Two of these plates, side by side, form the crank that a compressed spring snaps over to throw a medium-voltage switch. From the axle axis, where a bush of 20 mm outside diameter sits, each holds a 12 mm crank pin at 28 mm and, directly opposite, a 16 mm drive pin at 80 mm; a 12 mm thick rod eye lies between the plates and levers run outside them, so each plate has the space from 6 to 12.95 mm off the crank's mid-plane, and nothing may sweep beyond 106 mm radius. The spring loads the crank pin with 52 N/mm × 66 mm = 3,430 N, and the drive pin strikes a lever 16.1 mm off the mid-plane with an estimated 25 kN, still to be tested; 2,400 plates a year work unattended for decades in an outdoor cabinet.

The blow on the drive pin decides the material. It lands outside the pair, so the nearer plate takes more than the whole of it: 25 × (16.1 + 9.5) / 19 = 34 kN. On a 16 mm hole in 6.35 mm plate that is 34,000 / (16 × 6.35) ≈ 330 MPa, well above the 235 MPa at which mild steel yields. I use 42CrMo4 plate, bought already hardened, so no heat treatment distorts it after cutting.

The outline is laser-cut: a straight bar 30 mm wide through both pins, swelling to 40 mm round the axle so that 10 mm of steel surrounds the bush. Its far end sweeps 80 + 15 = 95 mm, inside the limit. The thickness leaves 0.6 mm of side play in all.

Both pin holes are reamed 0.03 mm under size, so the pins press in and tie the pair together. All three holes are reamed in one jig; otherwise the pins would sit askew across two plates. The holes stay unplated to keep their fits.

CAD program (build123d, mm):

```python
"""Crank cheek. The x axis is the axle's; x = 0 is the plate's own middle plane, 9.475 mm off the crank's. Drawn at one end of its swing."""

from math import atan2, cos, degrees, hypot, radians, sin
from build123d import *

BAR = 6.35
SWING = 106
CRANK_R = 28
DRIVE_R = 80
PIN_D = 12
LEVER_BOSS_D = 40
DRIVE_PIN_D = 16
CRANK_W = 30
AXLE_BUSH_D = 20


def polar(radius, angle, about=(0, 0)):
    return (about[0] + radius * cos(radians(angle)), about[1] + radius * sin(radians(angle)))


CRANK_PIN, DRIVE_PIN = polar(CRANK_R, -SWING), polar(DRIVE_R, 180 - SWING)
CUT = Mode.SUBTRACT
PLANES = {"X": (Plane.YZ, (1, 0, 0)), "Y": (Plane.XZ, (0, 1, 0)), "Z": (Plane.XY, (0, 0, 1))}


def circles(d, *centres):
    with BuildSketch() as shape:
        with Locations(*(centres or [(0, 0)])):
            Circle(d / 2)
    return shape.sketch


def slot(width, *points):
    """A band with round ends along a line of points."""
    with BuildSketch() as shape:
        for a, b in zip(points, points[1:]):
            with Locations(((a[0] + b[0]) / 2, (a[1] + b[1]) / 2)):
                SlotCenterToCenter(hypot(b[0] - a[0], b[1] - a[1]), width, rotation=degrees(atan2(b[1] - a[1], b[0] - a[0])))
    return shape.sketch


def prism(sketch, axis, start, end, mode=Mode.ADD):
    """Extrudes a sketch along an axis. Its u and v are y and z for "X", x and z for "Y", x and y for "Z"."""
    plane, way = PLANES[axis]
    extrude(Pos(Vector(way) * start) * (plane * sketch), end - start, dir=way, mode=mode)


with BuildPart() as cheek:
    prism(slot(CRANK_W, CRANK_PIN, DRIVE_PIN), "X", -BAR / 2, BAR / 2)
    prism(circles(LEVER_BOSS_D), "X", -BAR / 2, BAR / 2)
    prism(circles(AXLE_BUSH_D), "X", -BAR, BAR, CUT)
    prism(circles(PIN_D - 0.03, CRANK_PIN), "X", -BAR, BAR, CUT)
    prism(circles(DRIVE_PIN_D - 0.03, DRIVE_PIN), "X", -BAR, BAR, CUT)

result = cheek.part
```
